The centre post between two cabinet doors is too limp for the latch that pulls on it; stiffen it from behind.

The post is a strip of 1.5 mm steel, 36 mm wide. It is free between 38 and 318 mm above the cabinet's base and joins wider sheet at both ends, which runs on to 24 and 332 mm. The latch pulls outward with 240 N at 179 mm height. Its tongue sweeps one half of the post's back, so only the other half is free.

Two wire stays, which stop the doors as they open, are hooked in at a common point 306 mm up and 13 mm behind the post. A shove of 100 N on an open door puts up to about 210 N into its stay. Each robot has two such posts; we make 30 robots a year.

Over its free 280 mm the post sees 240 × 280 / 4 = 16,800 N mm. The bare strip would reach over 1,200 MPa, so it needs depth.

A plate on edge gives that depth and takes only 2 mm of the post's width, clear of the latch's tongue. It is laser-cut from 2 mm DC01, 20 mm deep, welded along the post and powder-coated. Together they have about 4,000 mm⁴; in bending the stress falls to 68 MPa and the post gives by 0.13 mm.

The pull also twists the post. The tongue bears 8 to 18 mm to one side of the post's middle and the plate stands 7 mm to the other, a lever of about 20 mm. Strip and plate have only 94 mm⁴ against twist, so they turn by 240 × 20 × 280 / (4 × 81,000 × 94) = 0.044 rad, and the post gives by a further 0.9 mm under the tongue. The shear of about 50 MPa brings the plate to about 110 MPa at most, which the steel bears. The strip fares worse, as it stands out 19 mm on its own between the plate and the middle of the tongue's grip. Over a width of 38 mm it bends to 240 × 19 × 6 / (38 × 1.5²) = 320 MPa, above yield, and gives by another 0.25 mm. This is local, but the post's edge may stay bent. The give of about 1.3 mm in all is over two fifths of the 3 mm by which the door's foam is squeezed. So the seal beside the latch and the post's edge are to be tested; if the edge stays bent, the post needs thicker sheet.

The rib is 296 mm long, so it runs 8 mm past the free length at each end and hands its load to the wider sheet. Its rear corners are rounded by 4 mm.

One 4 mm hole takes both stays. A stay that pulls straight sideways bends the plate to about 160 MPa on a strip 26 mm wide, close to yield, so a hard shove on an open door is to be tested.

The model, in CadQuery:

```python
"""Post rib. It stiffens the post that the latch pulls on, and anchors both wire stays.

It is drawn lying flat: x is the depth behind the post, y the height above the cabinet's base, z the plate's thickness.
"""

import cadquery as cq

SILL = 24
HEADER = 332
RIB_W = 20
RIB_T = 2
STAY_Z = 306
STAY_HOLE = 4

result = (
    cq.Workplane("XY")
    .moveTo(0, SILL + 6)
    .lineTo(RIB_W, SILL + 6)
    .lineTo(RIB_W, HEADER - 6)
    .lineTo(0, HEADER - 6)
    .close()
    .extrude(RIB_T)
    .edges("|Z and >X")
    .fillet(4)
    .cut(cq.Workplane("XY").center(RIB_W - 7, STAY_Z).circle(STAY_HOLE / 2).extrude(RIB_T))
)
```
